Design the plate that closes a robot's connector box and carries what plugs into it. Positions are (across, height) from the box's centre line and the floor.

- Box: opening 220 x 180 centred at (0, 126); six M6 threads at 0 and ±122 across, heights 17 and 231. A soft gasket lies between.
- Two heavy rectangular sockets at (±62, 122). Each needs a cut-out of 35 x 112 and four M4 screws at ±16 across and ±65 in height from its middle.
- A bulkhead fitting M16 for a grease drain at (0, 56).
- A small circuit board inside, on four M3 spacers at ±27 across, heights 85 and 175.
- Fitters pull and lock stiff cables by hand; nobody can hold a nut behind the plate.
- Dusty hall, 300 a year.

Everything here is holes in one plane, so a laser-cut sheet does it without tooling. I take S235, zinc-plated against rust.

Since no nut can be held behind it, the M4 and M3 holes are tapped in the plate itself. That sets the thickness: 5 mm gives an M4 screw seven turns of thread. It also keeps the plate stiff between the two large cut-outs when a cable is pulled.

The outline is 268 x 232 mm with 12 mm corners. It covers the opening by at least 24 mm all round for the gasket, and leaves 9 to 12 mm from the middle of each M6 hole to the edge. The drain's fitting has a plain 16.5 mm hole and its own nut, because it is fitted on the bench with the plate off.

The part in CadQuery (millimetres):

```python
"""Connector plate."""

import cadquery as cq


def corners(half_u, half_v, centre=(0, 0)):
    return [(centre[0] + i * half_u, centre[1] + j * half_v) for i, j in ((1, 1), (-1, 1), (-1, -1), (1, -1))]


CONNECTOR_PLATE = 5
CONNECTOR_SCREWS = [(y, z) for y in (-122, 0, 122) for z in (17, 231)]
SOCKETS = [(-62, 122), (62, 122)]  # Han 24 B bulkhead housings
SOCKET_HOLES, SOCKET_CUTOUT = (16, 65), (35, 112)
BOARD_HOLES = (27, 45)
BOARD_Z = 130
DRAIN_OUTLET = (0, 56)
FITTING_HOLE = 16.5

PLATE_OUTLINE = (268, 232, 12, (0, 124))
SOCKET_SCREWS = [spot for centre in SOCKETS for spot in corners(*SOCKET_HOLES, centre)]
BOARD_SCREWS = corners(*BOARD_HOLES, (0, BOARD_Z))

width, height, radius, centre = PLATE_OUTLINE

# Han 24 B panel cut-out
cutouts = (
    cq.Workplane("XY")
    .pushPoints(SOCKETS)
    .rect(*SOCKET_CUTOUT)
    .extrude(CONNECTOR_PLATE)
    .edges("|Z")
    .fillet(3)
)

# Threads stand at their major diameter.
result = (
    cq.Workplane("XY")
    .center(*centre)
    .rect(width, height)
    .extrude(CONNECTOR_PLATE)
    .edges("|Z")
    .fillet(radius)
    .cut(cutouts)
    .faces(">Z")
    .workplane(origin=(0, 0, 0))
    .pushPoints(CONNECTOR_SCREWS)
    .hole(6.6)
    .pushPoints([DRAIN_OUTLET])
    .hole(FITTING_HOLE)
    .pushPoints(SOCKET_SCREWS)
    .hole(4)
    .pushPoints(BOARD_SCREWS)
    .hole(3)
)
```
